Eight light beams, 9 mm apart in a row, come down through a microplate and must each be gathered by a lens onto a photodiode under the chassis, while warm air blows along a duct just above that chassis. The part wanted holds the eight lenses, 8 mm across and 3 mm thick, and keeps the duct's heat from the diodes. Taking the middle of the row on the chassis top as zero, with x along the duct and y along the row, the chassis has a 12 x 78 mm opening centred there, M3 screws from below at x 9, y ±41.5, and 3 mm dowels at x -6.5, y ±41.5; the duct is 103 mm wide inside and its roof lies at z 22 mm. The heater in the duct cuts out at 90 °C, no outside load acts, and 1,200 bars are needed each year.

This part stands in warm air and touches the plate under which the detectors hang, so it should conduct badly and still hold eight lenses in line. Phenolic laminate does both and bears the heater's 90 °C limit. At about 0.25 W/mK, a bar of this section passes 0.25 x 0.0024 / 0.022 = 0.03 W/K; aluminium would pass several hundred times as much.

It is milled from plate, 26 x 94 x 22 mm. That covers the chassis opening on all sides, fills the duct's height and blocks most of its width, so little air passes the row.

Each lens lies in an 8.1 mm seat, 3.3 mm deep, and stays 0.3 mm below the duct's roof. A 7.2 mm bore leaves a 0.45 mm ledge under it. Between neighbouring bores 1.8 mm of dark laminate keeps the channels apart. Reamed dowel seats put the row under its beams, and the screw threads lie beyond the row's ends.

The model, in OpenSCAD:

```openscad
// Collector bar. Seats the collector lenses, and shields the sample detectors under the chassis from the duct's heat.

$fn = 96;

WELL_PITCH = 9;
DECK = 60;
BAFFLE_Z = 82;
BAR_SCREWS_Y = [-41.5, 41.5];
DOWEL_X = -6.5;
COLLECTOR = [8, 3, 1.7];
COLLECTOR_X = [-11, 15];
COLLECTOR_L = 94;
COLLECTOR_SEAT = 3.3;
COLLECTOR_BORE = 7.2;
DETECTOR_HOLES = [[-41.5, 9], [41.5, 9]];
PITCH = 0.5;  // M3
DOWEL_TIGHT = 2.98;
DOWEL_DEPTH = 7;
CHANNELS = [for (k = [0:7]) (k - 3.5) * WELL_PITCH];
COLLECTOR_H = BAFFLE_Z - DECK;
eps = 0.01;

// A hole down from the origin.
module drill(d, depth) {
    translate([0, 0, -depth])
        cylinder(d = d, h = depth + eps);
}

// Blind threads, drilled four pitches deeper.
module tap(d, depth) {
    drill(d, depth);
    drill(d - PITCH, depth + 4 * PITCH);
}

// A rounded rectangle, extruded from z = 0.
module prism(xs, ys, height, r) {
    linear_extrude(height)
        offset(r = r)
            translate([xs[0] + r, ys[0] + r])
                square([xs[1] - xs[0] - 2 * r, ys[1] - ys[0] - 2 * r]);
}

difference() {
    prism(COLLECTOR_X, [-COLLECTOR_L / 2, COLLECTOR_L / 2], COLLECTOR_H, r = 4);

    for (y = CHANNELS)
        translate([0, y, COLLECTOR_H]) {
            drill(COLLECTOR[0] + 0.1, COLLECTOR_SEAT);
            drill(COLLECTOR_BORE, COLLECTOR_H + eps);
        }

    // From the underside
    mirror([0, 0, 1]) {
        for (p = DETECTOR_HOLES)
            translate([p[1], p[0], 0])
                tap(3, 10);
        for (y = BAR_SCREWS_Y)
            translate([DOWEL_X, y, 0])
                drill(DOWEL_TIGHT, DOWEL_DEPTH);
    }
}
```
